Two of these links work as a pair, one each side of 4 mm thick middle links, and swing a gate carriage shut inside a vacuum valve. Along each link, from the fixed anchor pin, a driving link joins at 25 mm, a stop pin passes at 45 mm and the output link joins at 55 mm. All pins are 4.97 mm in diameter and hold a stack of up to 9.7 mm. If the gate is blocked as it starts to shut, the driving link loads the pair at 25 mm with 1,030 N across it, and the stretch back to the anchor carries 1,140 N in tension. The links run in vacuum with a trace of grease and are baked at 200 °C. Yearly need: 800.

A blocked gate sets the section. Each link takes half the load: 515 N at 25 mm on a 55 mm span bends it with 515 × 25 × 30 / 55 = 7,020 N·mm.

I use a straight bar of quarter-hard cold-rolled stainless 304, 10 mm wide and 2.5 mm thick with round ends. Through the 5 mm hole its section modulus is 36.5 mm³, which gives 192 MPa. Tension adds 570 / 12.5 = 46 MPa. The total of 238 MPa is 33 MPa over the 205 MPa yield of annealed 304, so links of that sheet could yield at the 25 mm hole. The quarter-hard sheet has a yield of at least 515 MPa, 2.2 times the stress, and the bake at 200 °C is too cool to soften it. Thicker links are limited by the pins: two at 2.5 mm, a 4 mm middle link and 0.4 mm of play fill 9.4 of the 9.7 mm.

The outline is laser-cut. The four holes are drilled in a jig and reamed to 5 mm, because a laser-cut edge is too rough for a bearing.

The part in CadQuery (millimetres):

```python
"""Upper link."""

import cadquery as cq

HOLE_D = 5
LINK_W = 10
UPPER_T = 2.5  # quarter-hard cold-rolled 304, yield at least 515 MPa
UPPER_L = 55
KNEE_AT = 25
DOG_AT = 10
UPPER_HOLES = (0, KNEE_AT, UPPER_L - DOG_AT, UPPER_L)
holes = UPPER_HOLES
width = LINK_W
thickness = UPPER_T
bore = HOLE_D

bar = (
    cq.Workplane("XY")
    .pushPoints([(holes[-1] / 2, 0)])
    .slot2D(holes[-1] + width, width)
    .pushPoints([(x, 0) for x in holes])
    .circle(bore / 2)
    .extrude(thickness / 2, both=True)
)

result = bar
```
